- Visible outer shell of a walking toy's left hind leg.
- Origin on the hip axis at the leg's seam; x outward, y back, z up.
- Neighbour on the seam: an inner shell that carries the hip joint. Its screws, 2.6 x 8, enter from the inner side.
- Through this shell a screwdriver must reach the hip screw, which has a 15 mm washer; both end below x 4.
- A round trim of 14.6 radius is taped over that opening at x 10.4, with a plug 22 mm across and 1.2 deep.
- A soft sole lies under the paw. Its top is hollowed to a 70 mm radius, lowest at y 3, z -61.5. It hangs by a web 2.4 thick and 26 long on the seam, with 2.5 holes at y -4 and 10, z -55.9.
- A child may twist the leg; the hip lets go at about 13 N at the paw.
- Room to x 18. Dropped often. 100,000 a year.

The hip gives way at 13 N, so drops and handling decide this shell and not the drive. ABS with a 1.5 wall suits both, and moulded in its colour it needs no paint.

The leg narrows at the ankle, so the two cored screw bosses stand above and below it, 21 and 45 mm under the hip.

The underside is crowned to the sole's 70 mm radius. That helps to keep the soft sole from sliding in any direction. Two stepped pins carry its web: 2.4 tips in the holes, 3.2 shoulders beside it. The sole needs no glue and can be changed.

A round pad, 30.4 across, gives the flat trim a flat seat on the curved thigh. The 22.2 opening in it takes the trim's plug and passes the washer. The ankle crease and a panel line on the paw are 0.55 deep, which leaves 0.95 of wall.

CAD program (build123d, mm):

```python
"""Left hind leg outer."""

import math
from bisect import bisect
from functools import cache
from itertools import accumulate
from build123d import *

LIMB_WALL = 1.5
DRAFT = 0.6
PLAY = 0.15  # a side, on running fits
LIP_HIGH, LIP_GROOVE, LIP_TONGUE = 1, 0.75, 0.9  # overlap of two shells, and its depths under the skin
LINE_WIDE, LINE_DEEP = 0.7, 0.55  # panel lines
FAR = 70  # beyond any skin
PILOT_D, CLEAR_D, BOSS_D = 2.1, 2.9, 5.2
WELL_BORE, WELL_D, WELL_FLOOR, WELL_SPIGOT = 5.5, 7.9, 1.6, 1.0
SIDE = Plane.YZ  # sketches in (y, z); an offset is x
PLAN = Plane.XY
HIND_LEG_ROWS = (  # up to the hip
    (-64, -10, 10, -12, 18, 2.3, 3), (-59, -13, 13, -17, 24, 2.3, 4), (-49, -12, 12, -13, 22, 2.3, 5),
    (-41, -10, 10, -5, 19, 2.3, 7), (-36, -8, 8, 0, 19, 2.3, 10), (-31, -9, 9, -2, 22, 2.3, 10),
    (-20, -11, 10, -21, 27, 2.5, 3), (-4, -11, 10, -27, 28, 2.8, 1), (9, -11, 10, -22, 19, 2.7, -1),
    (19, -9, 9, -18, 10, 2.3, -4), (24, -4, 4, -13, 1, 2, -6), (24, -0.5, 0.5, -6.5, -5.5, 2, -6))
HIND_PAW_ROW, HIND_PAW_FLARE = (-60.5, -10.8, 10.8, -13.4, 20.6, 2.3, 4), 22  # the bevel round the sole
HIND_SOLE = 61.5
HIND_CROWN = (3, 70)
HIND_LEG_SCREWS = ((5, -21), (6, -45))
ANKLE_CREASE, PAW_PANEL = ((-8, -35), (3, -35), (9, -33.5)), ((14, -41), (35, -41), (35, -70), (12, -70))
TREAD_WEB = (3, -55.9, 14, 26)
WEB_T, WEB_PIN_D = 2.4, 2.4
HIP_TRIM = (14.6, 9.7, 0)
HIP_PAD_X = 10.4
TRIM_T = 1.2


def blend(rows, t):
    """The row at t (0 to 1) of the cubic B-spline that the rows steer."""
    spans = len(rows) - 3
    first = min(max(int(t * spans), 0), spans - 1)
    knot = {i: min(max(first + i, 0), spans) for i in range(-2, 4)}
    near = rows[first:first + 4]
    for level in (3, 2, 1):
        shares = [(t * spans - knot[j + 1 - level]) / (knot[j + 1] - knot[j + 1 - level]) for j in range(level)]
        near = [[u + (v - u) * share for u, v in zip(a, b)] for a, b, share in zip(near, near[1:], shares)]
    return near[0]


def on_row(row, angle):
    """The point of a row's outline at that angle."""
    place, x0, x1, y0, y1, full, mid = row
    c, s = math.cos(math.radians(angle)), math.sin(math.radians(angle))
    r = (abs(c) ** full + abs(s) ** full) ** (-1 / full)
    return Vector(r * c * (x1 if c > 0 else -x0), mid + r * s * (y1 - mid if s > 0 else mid - y0), place)


@cache
def skin(rows, inset=0.0):
    """A smooth solid along Z, lofted through evenly spaced sections that lie inset under the rows' surface."""
    steps, count, angles = 300, 3 * len(rows), range(210, 570, 15)
    fine = [[on_row(blend(rows, i / steps), a) for a in (0, 90, 180, 270)] for i in range(steps + 1)]
    run = [0, *accumulate(sum((q - p).length for p, q in zip(a, b)) for a, b in zip(fine, fine[1:]))]
    sections = []
    for k in range(count + 1):
        i = min(bisect(run, run[-1] * k / count), steps) - 1
        t = (i + (run[-1] * k / count - run[i]) / (run[i + 1] - run[i])) / steps
        before, row, after = (blend(rows, t + dt) for dt in (-0.001, 0, 0.001))
        normals = [(on_row(row, a + 1) - on_row(row, a - 1)).cross(on_row(after, a) - on_row(before, a)).normalized() for a in angles]
        ring = [on_row(row, a) - normal * inset for a, normal in zip(angles, normals)]
        if k in (0, count):
            ring = [Vector(p.X, p.Y, sum(q.Z for q in ring) / len(ring)) for p in ring]
        sections.append(Wire([Edge.make_spline(ring, periodic=True, parameters=list(range(len(ring) + 1)))]))
    return Solid.make_loft(sections)


def polygon(corners, radius=0):
    face = Face(Wire.make_polygon([Vector(*c) for c in corners]))
    face = face.fillet_2d(radius, face.vertices()) if radius else face
    return face if face.normal_at().Z > 0 else -face


def oblong(u0, u1, v0, v1, radius=0):
    return polygon([(u0, v0), (u1, v0), (u1, v1), (u0, v1)], radius)


def curved(points, corners=()):
    """A face inside a spline: closed on itself, or by straight lines over the corners."""
    edges = [Edge.make_spline([Vector(*p) for p in points], periodic=not corners)]
    way = [points[-1], *corners, points[0]] if corners else []
    face = Face(Wire(edges + [Edge.make_line(a, b) for a, b in zip(way, way[1:])]))
    return face if face.normal_at().Z > 0 else -face


def grown(points, by):
    """An anticlockwise outline, moved outward."""
    ways = [(Vector(*b) - Vector(*a)).normalized() for a, b in zip([points[-1], *points], [*points[1:], points[0]])]
    return [(u + by * way.Y, v - by * way.X) for (u, v), way in zip(points, ways)]


def stroke(points, wide=LINE_WIDE):
    """A narrow band along a smooth line."""
    line = Edge.make_spline([Vector(*p) for p in points])
    banks = [[line @ (k / 12) + (line % (k / 12)).cross(Vector(0, 0, side * wide / 2)) for k in range(13)] for side in (1, -1)]
    ends = [Edge.make_line(banks[0][k], banks[1][k]) for k in (0, -1)]
    return Face(Wire([*map(Edge.make_spline, banks), *ends]))


def prism(plane, face, start, end, draft=0):
    """The face drawn out between two offsets of the plane; with draft it grows toward the end."""
    face, way = plane.offset(start) * face, plane.z_dir * (end - start)
    if not draft:
        return Solid.extrude(face, way)
    outline = face.outer_wire()
    wider = outline.offset_2d(way.length * math.tan(math.radians(draft)), kind=Kind.INTERSECTION)
    return Solid.make_loft([outline, wider.translate(way)], ruled=True)


def post(plane, at, d, start, end, draft=DRAFT):
    """A round post or hole: d across at the start, and growing by the draft toward the end."""
    foot = Plane(plane.from_local_coords((*at, start)), x_dir=plane.y_dir.rotate(Axis((0, 0, 0), plane.z_dir), 20), z_dir=plane.z_dir * (end - start))
    long = abs(end - start)
    return Solid.make_cone(d / 2, d / 2 + long * math.tan(math.radians(draft)), long, foot) if draft else Solid.make_cylinder(d / 2, long, foot)


def beyond(plane, level, way):
    """All that lies on one side of an offset of the plane."""
    return prism(plane, oblong(-300, 300, -300, 300), level, level + way * 300)


def pilot(plane, at, start, end):
    """The hole for a tapping screw, with its lead-in."""
    return [post(plane, at, PILOT_D + 0.05, start, end, -DRAFT), post(plane, at, PILOT_D - 0.2, start + math.copysign(0.45, end - start), start, 45)]


def boss(plane, at, joint, way):
    """A screw boss from the joint into the wall, cored all the way."""
    return post(plane, at, BOSS_D, joint, way * FAR).cut(*pilot(plane, at, joint, way * FAR))


def well(plane, at, joint, way, inset=0):
    """The tube in which a screw is sunk; its end takes the boss of the other shell."""
    return post(plane, at, WELL_D - 2 * inset, joint + way * (inset or -WELL_SPIGOT), way * FAR)


def well_bores(plane, at, joint, way):
    return [post(plane, at, WELL_BORE, joint + way * WELL_FLOOR, way * FAR), post(plane, at, CLEAR_D, joint, joint + way * WELL_FLOOR, 0),
            post(plane, at, BOSS_D + 2 * PLAY, joint, joint - way * WELL_SPIGOT, 10)]


def half_shell(form, plane, way, wall, lip=None):
    """The hollow half of a form on one side of the plane, with a "tongue" or a "groove" along its rim."""
    with BuildPart() as shell:
        add(form(0))
        if lip == "tongue":
            add(beyond(plane, 0, -way) - (form(LIP_TONGUE) - beyond(plane, -way * LIP_HIGH, -way)), mode=Mode.SUBTRACT)
        else:
            add(beyond(plane, 0, -way), mode=Mode.SUBTRACT)
        if lip == "groove":
            add(form(LIP_GROOVE) - beyond(plane, way * (LIP_HIGH + 0.2), way), mode=Mode.SUBTRACT)
        add(form(wall), mode=Mode.SUBTRACT)
    return shell.part


def fitted(features, form):
    """Ribs and bosses, ended inside the wall."""
    with BuildPart() as inside:
        add(features)
        add(form, mode=Mode.INTERSECT)
    return inside.part


def hind_sole(inset):
    """All under a hind leg's crowned shells."""
    y, radius = HIND_CROWN
    ball = Pos(0, y, radius - HIND_SOLE) * Rot(0, -90, 0) * Solid.make_sphere(radius - inset)
    return prism(PLAN, oblong(-22, 22, y - 30, y + 30), 12 - HIND_SOLE, -20 - HIND_SOLE) - ball


def web_pins(web):
    y, z, pitch, _ = web
    return [(y - pitch / 2, z), (y + pitch / 2, z)]


def web_posts(web, way):
    return [post(SIDE, at, d, way * start, way * FAR) for at in web_pins(web) for d, start in ((WEB_PIN_D, 0.1), (WEB_PIN_D + 0.8, WEB_T / 2 + 0.05))]


def web_slot(web, drop):
    y, _, _, long = web
    return prism(SIDE, oblong(y - long / 2 - 0.2, y + long / 2 + 0.2, -drop - 1, 3.6 - drop), -WEB_T / 2 - PLAY, WEB_T / 2 + PLAY) - web_posts(web, 1) - web_posts(web, -1)


def trim_opening(size, pad_x):
    return post(SIDE, (0, 0), 2 * (size[1] + TRIM_T + 0.2), pad_x - 5, pad_x + 1)


def leg_half(form, way, screws, features, lines, mouths):
    """A leg shell: the outer (way 1) has the bosses, the inner the screw wells."""
    fixings = [boss(SIDE, at, -2, 1) if way > 0 else well(SIDE, at, -2, -1) for at in screws]
    with BuildPart() as half:
        add(half_shell(form, SIDE, way, LIMB_WALL))
        add(fitted(features + fixings, form(LIMB_WALL / 2)))
        add([prism(SIDE, line, -way, way * 20) - form(LINE_DEEP) for line in lines] + mouths, mode=Mode.SUBTRACT)
        if way < 0:
            add([bore for at in screws for bore in well_bores(SIDE, at, -2, -1)], mode=Mode.SUBTRACT)
    return half.part


def panel_line(corners):
    outline = polygon(corners, 2.5).outer_wire()
    return Face(outline.offset_2d(LINE_WIDE), [outline])


def hind_paw_bevel(inset):
    flare, outline = math.radians(HIND_PAW_FLARE), [tuple(on_row(HIND_PAW_ROW, a))[:2] for a in range(20, 380, 30)]
    rings = [Pos(0, 0, z) * curved(grown(outline, (z - HIND_PAW_ROW[0]) * math.tan(flare) - inset / math.cos(flare))) for z in (-66, -48)]
    return Solid.make_loft([ring.outer_wire() for ring in rings], ruled=True)


@cache
def hind_leg_form(inset):
    with BuildPart() as form:
        add(skin(HIND_LEG_ROWS, inset))
        add(beyond(PLAN, -50, -1) - hind_paw_bevel(inset), mode=Mode.SUBTRACT)
        add(hind_sole(inset), mode=Mode.SUBTRACT)
    return form.part


def hind_leg_mouths():
    return [web_slot(TREAD_WEB, HIND_SOLE)]


def hind_leg_half(way):
    return leg_half(hind_leg_form, way, HIND_LEG_SCREWS, web_posts(TREAD_WEB, way), [stroke(ANKLE_CREASE), panel_line(PAW_PANEL)], hind_leg_mouths())


@cache
def make_left_hind_leg_outer():
    with BuildPart() as shell:
        add(hind_leg_half(1))
        add(post(SIDE, (0, 0), 2 * HIP_TRIM[0] + 1.2, HIP_PAD_X, 2.5, 8) - skin(HIND_LEG_ROWS, LIMB_WALL / 2))
        add(trim_opening(HIP_TRIM, HIP_PAD_X), mode=Mode.SUBTRACT)
    return shell.part


result = make_left_hind_leg_outer()
```
